An electric motor sits in a closed plastic hull and needs a way to lose its heat to the lake below.

- Heat to carry: about 12 W, with water at up to 30 °C.
- Top: the flat underside of the motor's aluminium mount. An M4 × 16 screw comes down through the mount's 5 mm foot.
- Way out: a 20 mm round hole, square to that face, through a plastic bed, the hull and a wear strip.
- Measured down from the mount's underside, the hull's outer skin is at about 23 mm and the strip's sole at about 25.5 mm. The end must reach the water but not bear on the beach alone.
- The gap round the part is filled with adhesive, which must keep the water out.
- Fresh water, with grit. 120 a year.

This is a thermal bridge, so it wants a good conductor and all the section the hole allows. I turn it from 6061 aluminium at 19.7 mm, which leaves 0.15 mm all round for adhesive. Over 25 mm of length, 12 W needs 12 × 0.025 / (167 × 0.000305) = 6 K. Most of the temperature drop will therefore be at the water, and a copper plug would gain little.

At 25 mm long it passes the skin by about 2 mm and ends about level with the strip's sole. A 2 mm chamfer takes the edge away from stones.

The M4 thread is 13 mm deep in a 16 mm drilled hole, since the screw reaches 11 mm in. The hole is blind, so water has no path up the thread. The part is anodised black against corrosion, but top face and thread are masked: the top must meet the mount metal to metal, with heat paste.

CAD program (build123d, mm):

```python
"""Cooling plug. Screwed under the motor's mount with heat paste, and bonded through bed, hull and skid: it leads the motor's heat into the water."""

from build123d import *

LEAD_IN = 0.3
COOLER_D = 19.7
COOLER_L = 25
COOLER_EDGE = 2
COOLER_THREAD = 13
COOLER_DRILL = 16
DOWN = (Align.CENTER, Align.CENTER, Align.MAX)

with BuildPart() as p:
    Cylinder(COOLER_D / 2, COOLER_L, align=DOWN)
    chamfer(p.edges().sort_by(Axis.Z)[0], COOLER_EDGE)
    chamfer(p.edges().sort_by(Axis.Z)[-1], LEAD_IN)
    Cylinder(2, COOLER_THREAD, align=DOWN, mode=Mode.SUBTRACT)
    Cylinder(1.65, COOLER_DRILL, align=DOWN, mode=Mode.SUBTRACT)

result = p.part
```
